Four posts tie the top plate of a transport robot to its base plate, 136 mm apart. I want one part for all four places, 1,600 a year.

Datum: the base plate's top face, at the post's middle; x runs across the robot. The base plate has 6.6 mm holes at (±19, ±6), at the rear posts 5 mm locating holes at (±9.5, 0), and at the front ones a central 7 mm access hole. The top plate has 4.5 mm holes at (±10, ±7) and is located by central 5 mm holes at the rear posts.

The front two also hold a 15 mm steel pin along x, 50 mm up, with a 7 mm wide groove at its middle. A rocking arm strikes this pin with up to 0.5 kN, up or down. The pin must come out for service.

The arm passes 31.5 mm from the middle in x. A mudguard ends 24 mm away in y.

One part for four places means that every post carries all the features, and each place uses its own. I saw it from 60 × 25 mm aluminium 6061-T6 bar and mill it to 136 mm.

The 60 mm width gives the pin a long seat and stays 1.5 mm clear of the arm. The 25 mm leaves 5 mm of metal on each side of the 15 mm bore. Over 60 mm that is 600 mm², so the 0.5 kN blow is no matter.

An M6 set screw rises from below through the middle and bears in the pin's groove. The first 20 mm of its hole are opened to 7 mm, so the screw runs in freely and threads only near the pin.

Four M6 threads, 12 mm deep, hold the foot and four M4 threads, 10 mm deep, the head. The holes for the locating pins are 0.02 mm under size, so the pins stay in the post.

The model, in CadQuery:

```python
"""Rocker post. All four are alike: the front pair holds the stop pins, and the rear pair the dowels."""

import cadquery as cq

PITCH = {3: 0.5, 4: 0.7, 5: 0.8, 6: 1.0, 8: 1.25}
TAP_DRILL = {3: 2.5, 4: 3.3, 5: 4.2, 6: 5.0, 8: 6.8}
LEAD_IN = 0.4
FRAME_TOP = 235
POST_TAP = 10
BASE_Z = 89
BASE_T = 6
BASE_TOP = BASE_Z + BASE_T
TOP_T = 4
TOP_Z = FRAME_TOP - TOP_T
ROCKER_Z = 145
ROCKER_PIN = 15
ROCKER_POST = (60, 25)
POST_HEAD_SCREW = (10, 7)
POST_FOOT_SCREW = (19, 6)
POST_FOOT_TAP = 12
PIN_SCREW_HOLE = 7
PIN_SCREW_SUNK = 20
DOWEL, DOWEL_X, DOWEL_DEEP, DOWEL_PRESS = (5, 12), 9.5, 8, 0.02  # two square each rear post to the base plate, and one in its head locates the top plate


def grid(x, y, at=(0, 0)):
    return [(at[0] + i * x, at[1] + j * y) for j in (-1, 1) for i in (1, -1)]


def diagonal(x, y, at=(0, 0)):
    return [(at[0] + i * x, at[1] + i * y) for i in (1, -1)]


def bore(places, d, depth, lead_in):
    """Holes into the piece in hand, against each place's z."""
    return places.cskHole(d, d + 2 * lead_in, 90, depth)


def tap(places, size, depth):
    """Blind tapped holes, drilled three pitches deeper."""
    return places.cboreHole(TAP_DRILL[size], size, depth, depth + 3 * PITCH[size])


PIN_HEIGHT, ROCKER_POST_H = ROCKER_Z - BASE_TOP, TOP_Z - BASE_TOP


def pin_holder(height):
    """A bar that stands on the base plate, with the seat of a rocker pin and its set screw below."""
    bar = cq.Workplane("XY").box(*ROCKER_POST, height, centered=(True, True, False))
    bar = bore(bar.faces(">X").workplane(origin=(0, 0, PIN_HEIGHT)), ROCKER_PIN, ROCKER_POST[0], LEAD_IN)
    bar = (
        bar.faces("<Z").workplane(origin=(0, 0, 0))
        .cboreHole(6, PIN_SCREW_HOLE, PIN_SCREW_SUNK, PIN_HEIGHT)
    )
    foot = bar.faces("<Z").workplane(origin=(0, 0, 0))
    bar = tap(foot.pushPoints(grid(*POST_FOOT_SCREW)), 6, POST_FOOT_TAP)
    foot = bar.faces("<Z").workplane(origin=(0, 0, 0))
    return bore(foot.pushPoints(diagonal(DOWEL_X, 0)), DOWEL[0] - DOWEL_PRESS, DOWEL_DEEP, LEAD_IN)


post = pin_holder(ROCKER_POST_H)
head = post.faces(">Z").workplane(origin=(0, 0, 0))
post = tap(head.pushPoints(grid(*POST_HEAD_SCREW)), 4, POST_TAP)
head = post.faces(">Z").workplane(origin=(0, 0, 0))
post = bore(head, DOWEL[0] - DOWEL_PRESS, DOWEL_DEEP, LEAD_IN)

result = post
```
